Fingers and stones over 10 mm must be kept out of a ducted underwater thruster from its inlet side, with as little loss of flow as possible, and the part should stand a 20 N poke. Let z = 0 be the end face of the thruster's ring, 60.4 mm inside and 64.6 mm outside, with z toward the inlet: the duct's bore is 65.2 mm as far as a shoulder at z = 6.1, where it narrows to 60 mm, and has two opposite slots 4.2 mm wide, cut right through its wall. A fixed pointed cone stands on the axis, 24 mm across at z = 0 and 17 mm at z = 6. The drone takes two, so 6,000 a year, for fresh and salt water.

The duct already offers a pocket 6.1 mm deep between thruster and shoulder. A ring 6 mm deep and 64.8 mm across is trapped there with no screws, and two 4 mm lugs in the duct's slots stop it turning.

Twelve radial bars, 1.2 mm wide at their edge and 6 mm deep, cross the flow edge on. Two thin hoops at radii of 23 and 15 mm divide the gaps between them, so no opening is wider than 6.6 mm in the radial direction. Inside the inner hoop the cone fills the middle, with less than 4 mm left beside it.

A 20 N poke on one bar's inner end, with no help from its neighbours, gives 20 x 15 / 7.2 = 42 MPa. Glass-filled PBT carries that and takes up little water. The deep bars also take some swirl out of the jet when the thruster runs astern.

The guard is injection moulded and parts at its flat face, with all bars drafted one way.

CAD program (CadQuery, mm):

```python
"""Guard. Keeps stones and fingers out of a drive thruster. Going astern, its deep bars take some swirl out of the jet, and so some of the motor's reaction"""

import math

import cadquery as cq

DRAFT = 0.6
BORE_R = 30
RING_R = 32.5
KEY_W = 4
HUB_R = 14
GUARD_L, GUARD_BARS = 6, 12


def turned(*outline):
    """A solid of revolution about z through (radius, z) corners."""
    return cq.Workplane("XZ").polyline(outline).close().revolve(360, (0, 0, 0), (0, 1, 0))


def fin(x0, x1, y0, y1, tip, root):
    """A drafted rib or slot along z that covers that rectangle at its tip."""
    length, width = abs(x1 - x0), abs(y1 - y0)
    spread = 2 * abs(root - tip) * math.tan(math.radians(DRAFT))
    return (
        cq.Workplane("XY", origin=((x0 + x1) / 2, (y0 + y1) / 2, root))
        .rect(length + spread, width + spread)
        .workplane(offset=tip - root)
        .rect(length, width)
        .loft(ruled=True)
    )


guard = turned((BORE_R, 0), (RING_R - 0.1, 0), (RING_R - 0.2, GUARD_L), (BORE_R + 0.2, GUARD_L))
for r in (BORE_R - 7, HUB_R + 1):
    guard = guard.union(cq.Workplane("XY").circle(r + 0.7).circle(r - 0.7).extrude(3))
guard = guard.union(
    cq.Workplane("XY")
    .pushPoints([(0, RING_R + 0.5), (0, -RING_R - 0.5)])
    .rect(KEY_W, 3)
    .extrude(3)
)

bar = fin(HUB_R + 1, BORE_R + 1, -0.6, 0.6, GUARD_L, 0)
for i in range(GUARD_BARS):
    guard = guard.union(bar.rotate((0, 0, 0), (0, 0, 1), i * 360 / GUARD_BARS))

result = guard
```
